A bar with spring tines lies across the head of a straw bedding machine and holds back lumps of straw. This part joins one end of the bar, a 42.4 mm tube, to a 5 mm thick steel swing arm. Measured from the arm's outer face, the bar ends at 40 mm and has a 9 mm cross-hole for an M8 bolt at 20 mm. The arm's outer face lies against the machine's 5 mm thick side plate, and the joint stands in a 64 mm wide notch there. It moves along this notch when the comb is swung up for tall bales or lifted out, and the swing takes it up to 1.3 mm off the notch's middle. If the straw jams, the tines twist each end of the bar with up to 150 Nm. The bar must come out for repair. Make 50 a year.

The bar has to slide out yet not turn, so I use a short collar on the arm with the M8 bolt through collar and bar. I saw it from thick S235 tube, which welds well to the arm. The bore is 43 mm, 0.6 mm over the bar, and the outside 60 mm, which leaves 2 mm each side in the notch at rest and 0.7 mm at the tightest point of the swing.

A 4 mm fillet round a square foot would reach 2 mm into the side plate. So I bevel the collar's outer edge at the arm's end by 4 mm x 45°. The weld fills this bevel and is dressed flush with the 60 mm outside.

The twist puts 150 Nm / 42.4 mm = 3.5 kN on each side of the bolt. Over the 8.5 mm wall and 8 mm bolt that is 52 MPa of bearing pressure. A length of 40 mm ends flush with the bar and puts the 9 mm cross-hole in the middle, with 15.5 mm of metal to the free end and 11.5 mm to the bevel.

The part in CadQuery (millimetres):

```python
"""Comb boss.

Its axis is y and its middle is the origin, so the arm's outer face is at y = -20.
"""

import cadquery as cq

CLEAR = {3: 3.2, 4: 4.5, 6: 6.6, 8: 9, 10: 11, 12: 13.5, 14: 16, 16: 17.5, 20: 20.5}  # clearance holes
COMB_BOSS = (60, 8.5)
BOSS_L = 40
WELD_BEVEL = 4  # at 45 deg; the weld to the arm fills it and is dressed flush

diameter, wall = COMB_BOSS

result = (
    cq.Workplane("XZ")
    .circle(diameter / 2)
    .circle(diameter / 2 - wall)
    .extrude(BOSS_L / 2, both=True)
    .faces("<Y")
    .edges(cq.selectors.RadiusNthSelector(-1))
    .chamfer(WELD_BEVEL)  # at the arm's end
    .cut(cq.Workplane("XY").circle(CLEAR[8] / 2).extrude(diameter, both=True))
)
```
